The cylindrical shroud round a grinding wheel, 270 outside with a wall of 1.9 and weighing 1.7 kg, needs a piece that closes onto its upper edge and hangs it from the spindle holder. The holder's flat underside has three M5 threads on a 256 circle about the spindle's axis, and the shroud must come off downward over a spindle end of 240 while that stays in place; a slide's flat face stands 136 from the axis. Grinding water and grit reach everything here, a technician's locking pin puts up to 10 N m into the shroud during a wheel change, and we build 60 a year.

This piece only has to join a thin shroud to a flat face, so a flat ring is enough. It is laser-cut from 304 sheet, which stands the grinding water without a coating that grit would wear off.

The outside is 270, flush with the shroud it is welded to, and passes the slide's face with 1 to spare. The opening is 243, so the ring drops past the 240 spindle end with 1.5 all round. Between those two diameters the 5.5 holes on the 256 circle keep 3.75 of metal inside and 4.25 outside.

I use 1.9 sheet, the same as the shroud, so both edges heat alike in the weld. The load is small: 10 N m at a radius of 0.128 m, shared by three screws, is 10 / (3 x 0.128) = 26 N each. The single pin also pushes the shroud sideways, with 10 / 0.134 = 75 N at the wall's radius, or 25 N a screw, so the worst one carries 26 + 25 = 51 N across it, still little for an M5.

CAD program (FreeCAD, mm):

```python
"""Wheel guard ring. The origin is on the spindle's axis, 150 below the holder's underside; z points up."""

import math
import FreeCAD as App
import Part
from FreeCAD import Vector

SHEET = 1.9
CLEAR = {3: 3.4, 4: 4.5, 5: 5.5, 6: 6.6, 8: 9, 10: 11, 12: 13.5, 16: 17.5}


def polar(r, angle, z=0):
    return Vector(r * math.cos(math.radians(angle)), r * math.sin(math.radians(angle)), z)


def ring(d, count, z=0, start=0):
    return [polar(d / 2, start + 360 * k / count, z) for k in range(count)]


def sleeve(outer, inner, z0, z1):
    base = Vector(0, 0, z0)
    return Part.makeCylinder(outer / 2, z1 - z0, base).cut(Part.makeCylinder(inner / 2, z1 - z0, base))


def holes(d, length, points):
    """Clearance holes for a set of screws."""
    return [Part.makeCylinder(CLEAR[d] / 2, length, p) for p in points]


THRUST_D = 240
HOLDER, HOLDER_D = (150, 300), 268  # barrel of the spindle holder
GUARD_SCREWS = ring(HOLDER_D - 12, 3, HOLDER[0] - SHEET, 30)
GUARD_D = 270

guard = sleeve(GUARD_D, THRUST_D + 3, HOLDER[0] - SHEET, HOLDER[0])
result = guard.cut(holes(5, 12, GUARD_SCREWS))
Part.show(result)
```
